We carry this boat by a folding C-shaped handle, split into an upper and a lower half along the plane of its pivots. This job is the upper half. A gloved hand must fit, and the whole handle must stand 450 N at mid-grip, shared equally by the halves.

Datum: midway between the pivots, x toward the grip, y along the pivot axis, z up from the split, in mm.
- Pivot pins: 4 diameter, 20 long, centred at y = ±123, half in each half.
- Metal tongues on the deck: 4.7 thick at the pins, rounded at 7.5 radius, with sides that spread by 3° each toward the deck. The handle turns 192° about them and stops against their sides.
- Lower half: 26 wide, same plan. Round pilots, 4.7 diameter and 1.2 high, stand up from it at (20, ±122.7), (73.5, ±91) and (78.4, 0), with holes for 2.2 mm screws.
- Deck: 21 below the pivots.

Rain and sun. 6,000 a year.

With the load at mid-grip, the handle bends in its own plane: 450 x 246 / 4 = 27.7 N m for both halves. So the width matters most. This half is 26 mm wide and 10 mm high, with 2.8 mm walls and a centre rib. Two such shells have about 1,050 mm³ of section modulus, which gives 26 MPa; ABS yields near 40 MPa. Plain ABS turns brittle in the sun, so it must be a UV-stabilised grade.

It is injection moulded, open side down, as a shell with no thick core to sink. The pin saddles are the exception: 6 mm thick against 2.8 mm walls, they may leave sink marks above the pins, clear of the palm. The upper edges are rounded at 8 mm for the hand. The grip's middle lies 78 mm from the pivots, which leaves about 86 mm above the deck when upright.

Each end has half a groove for the pin, backed by a solid saddle, and a 5.6 mm slot over the tongue. Five sunk holes take the screws. Below each, a shallow recess fits over the lower half's pilot, so the halves can't slide on each other.

CAD program (CadQuery, mm):

```python
"""Upper handle half. The grip lies toward -x here: the brief's axes, turned half round about z."""

import math
import cadquery as cq

SIDES = (-1, 1)  # the handle's two ends, along y
DRAFT = 1
PIVOT_SPAN = 246
HANDLE_DROOP = 6
GRIP_W, GRIP_H, GRIP_R, GRIP_T, GRIP_CORNER, GRIP_REACH, GRIP_BEND = 26, 10, 8, 2.8, (72, 114), 81, 36
FORK_GAP = 5.6
TONGUE_R = 7.5
PIVOT_D = 4
PIVOT_L = 20
GRIP_SEAT = 3.5


def tan(angle):
    return math.tan(math.radians(angle))


def post(x, y, z0, z1, d, draft=DRAFT):
    """A round boss or core pin, d across at z0, that narrows toward z1."""
    start, way = cq.Vector(x, y, z0), cq.Vector(0, 0, z1 - z0)
    high = abs(z1 - z0)
    if draft:
        return cq.Solid.makeCone(d / 2, d / 2 - high * tan(draft), high, start, way)
    return cq.Solid.makeCylinder(d / 2, high, start, way)


def slab(x, y, wide, long, z0, z1, draft=DRAFT):
    """A pad, rib or pocket, wide x long at z0, that narrows toward z1."""
    return cq.Workplane("XY", origin=(x, y, z0)).rect(wide, long).extrude(z1 - z0, taper=draft)


def grip_path():
    leg = [(0, PIVOT_SPAN / 2), (-22, PIVOT_SPAN / 2), (-GRIP_CORNER[0], GRIP_CORNER[1])]
    points = [cq.Vector(x, y) for x, y in [*[(x, -y) for x, y in leg], (-GRIP_REACH, 0), *leg[::-1]]]
    path = cq.Workplane("XY").moveTo(points[0].x, points[0].y)
    for before, corner, after, radius in zip(points, points[1:], points[2:], [120, GRIP_BEND, 850, GRIP_BEND, 120]):
        setback = radius * math.tan((corner - before).getAngle(after - corner) / 2)
        a = corner + (before - corner).normalized() * setback
        b = corner + (after - corner).normalized() * setback
        path = path.lineTo(a.x, a.y).tangentArcPoint((b.x, b.y), relative=False)
    return path.lineTo(points[-1].x, points[-1].y).wire().val()


def grip_screws():
    return [(p.x, p.y) for p in grip_path().positions([0.056, 0.245, 0.5, 0.755, 0.944])]


def grip_body(inset):
    half, high = GRIP_W / 2 - inset, GRIP_H - inset
    section = (
        cq.Sketch()
        .polygon([(-half, 0), (half, 0), (half - high * tan(2), high), (high * tan(2) - half, high), (-half, 0)])
        .vertices(">Y")
        .fillet(GRIP_R - inset)
    )
    body = (
        cq.Workplane("YZ", origin=(0, -PIVOT_SPAN / 2, 0))
        .placeSketch(section)
        .sweep(grip_path(), transition="transformed")
    )
    for s in SIDES:
        end = cq.Workplane("YZ", origin=(0, s * PIVOT_SPAN / 2, 0)).placeSketch(section)
        body = body.union(end.revolve(90, (0, 0, 0), (1, 0, 0)))
    # the slot's end lies on the tongue when the handle is swung over and down
    stop, lean = -TONGUE_R - 0.3 - inset, tan(HANDLE_DROOP + 1.8)
    room = (
        cq.Workplane("XZ")
        .polyline([(stop + lean, -1), (30, -1), (30, 13), (stop - 13 * lean, 13)])
        .close()
        .extrude(PIVOT_SPAN, both=True)
    )
    for s in SIDES:
        slot = slab(0, s * PIVOT_SPAN / 2, 40, FORK_GAP + 2 * inset, 0, 12, draft=-DRAFT)
        body = body.cut(slot.intersect(room))
    return body


def grip_shell():
    rib = (
        cq.Workplane("YZ", origin=(0, -PIVOT_SPAN / 2, 0))
        .polyline([(-1, -1), (1, -1), (1.2, GRIP_H), (-1.2, GRIP_H)])
        .close()
        .sweep(grip_path(), transition="transformed")
    )
    room = grip_body(GRIP_T).cut(rib)  # centre rib
    for s in SIDES:
        room = room.cut(slab(0, s * PIVOT_SPAN / 2, PIVOT_D + 2, GRIP_W + 2, -1, GRIP_H, draft=-DRAFT))  # saddles for the pins
    shell = grip_body(0).cut(room)
    for s in SIDES:
        groove = (
            cq.Workplane("XZ", origin=(0, s * PIVOT_SPAN / 2, 0))
            .circle((PIVOT_D + 0.04) / 2)
            .extrude(PIVOT_L / 2 + 0.2, both=True)
        )
        shell = shell.cut(groove)
    return shell


grip = grip_shell()
for x, y in grip_screws():
    grip = grip.union(cq.Workplane(obj=post(x, y, 0, GRIP_H - 1, 7.6, -DRAFT)))
for x, y in grip_screws():
    grip = (
        grip.cut(cq.Workplane(obj=post(x, y, GRIP_SEAT, GRIP_H + 1, 4.5, -DRAFT)))
        .cut(cq.Workplane(obj=post(x, y, 1.2, -1, 4.9, -DRAFT)))
        .cut(cq.Workplane(obj=post(x, y, 0, GRIP_H, 2.4, 0)))
    )

result = grip
```
